- Thumb control on a hand-held car-charging adapter: pressing it opens a small switch inside, which asks the car to let go.
- Datum: the housing's flat top, z up, on the bore's axis.
- Housing: a bezel rises to z 1. The bore is 5.8 across from z 0.5 down to -2.4, then narrows to 5.7 at its floor, z -6.5. Above z 0.5 it opens to 6.4. The floor is 1.5 thick with a 3.2 hole.
- Switch plunger: tip at z -9.7, opens after 0.4 of travel, bottoms at 1.6. The switch's body starts at z -11.3.
- Return spring on the floor: 5.4 outside, 4.4 inside, 4.6 long at rest with 4 N, 5.9 N after 1.2.
- No more than 10 N in all; a hard press must not bottom the switch.
- Must stay captive, keep out rain and dust (IP54), and insulate the thumb.
- -30 to +50 °C; 20,000 a year.

The thumb presses a plunger that must seal, stop itself and insulate. I turn it from PC V0 rod in one set-up. A mould would have to open sideways for the grooves and leave a parting line across the seal.

The 5.6 mm head stands 0.9 mm above the bezel, so the switch opens while the button is still proud. A groove with a 4.2 mm root holds a 4 x 1 O-ring, which the 5.8 mm bore squeezes by 20%.

The spring pushes under the head, round a 4 mm shank. The shank lands on the floor after 1.2 mm, which leaves 0.4 mm of the switch's travel unused however hard the press.

A 3 mm stem passes the floor and just meets the plunger. An E-clip in its 2.3 mm groove, under the floor, keeps the button in. With 5.9 N of spring, about 4 N remain for the seal's drag and the switch, to be tested.

The part in build123d (millimetres):

```python
"""Button: z = 0 is the underside of its head, which at rest lies 1.9 below the housing's flat top."""

from math import radians, tan
from build123d import *

BUTTON_D = 5.6
CROWN = 0.6
DIMPLE_D = 1.5
STROKE = 1.2
BUTTON_H = 3.8
SHANK_D = 4
BUTTON_STEM_D = 3
BUTTON_L = 7.8
FLOOR_T = 1.5
BUTTON_ROOT_D = 4.2
BUTTON_RING_Z = 1.5
BUTTON_GLAND_W = 1.3
SPRING_L = 4.6
CLIP_BORE = 2.3
CLIP_T = 0.6
CLIP_GROOVE_W = 0.65
CLIP_Z = -SPRING_L - FLOOR_T


def turned(profile):
    """A solid of revolution about z, from points (radius, z)."""
    with BuildPart() as part:
        with BuildSketch(Plane.XZ):
            Polygon(*profile, align=None)
        revolve(axis=Axis.Z)
    return part.part


def drill_point(d):
    return d / 2 / tan(radians(70))


def groove(root_d, middle, width):
    return turned([(root_d / 2, middle - width / 2), (root_d + 2, middle - width / 2), (root_d + 2, middle + width / 2), (root_d / 2, middle + width / 2)])


r, shank, stem, stop = BUTTON_D / 2, SHANK_D / 2, BUTTON_STEM_D / 2, STROKE - SPRING_L
with BuildPart() as part:
    with BuildSketch(Plane.XZ):
        with BuildLine():
            Polyline((0, BUTTON_H), (0, -BUTTON_L), (stem, -BUTTON_L), (stem, stop), (shank, stop), (shank, 0), (r, 0), (r, BUTTON_H - CROWN))
            TangentArc((0, BUTTON_H), (r, BUTTON_H - CROWN), tangent=(1, 0))
        make_face()
    revolve(axis=Axis.Z)
    add(turned([(0, BUTTON_H - drill_point(DIMPLE_D)), (DIMPLE_D / 2, BUTTON_H), (0, BUTTON_H + 1)]), mode=Mode.SUBTRACT)
    add(groove(BUTTON_ROOT_D, BUTTON_RING_Z, BUTTON_GLAND_W), mode=Mode.SUBTRACT)
    add(groove(CLIP_BORE, CLIP_Z - CLIP_T + CLIP_GROOVE_W / 2, CLIP_GROOVE_W), mode=Mode.SUBTRACT)

result = part.part
```
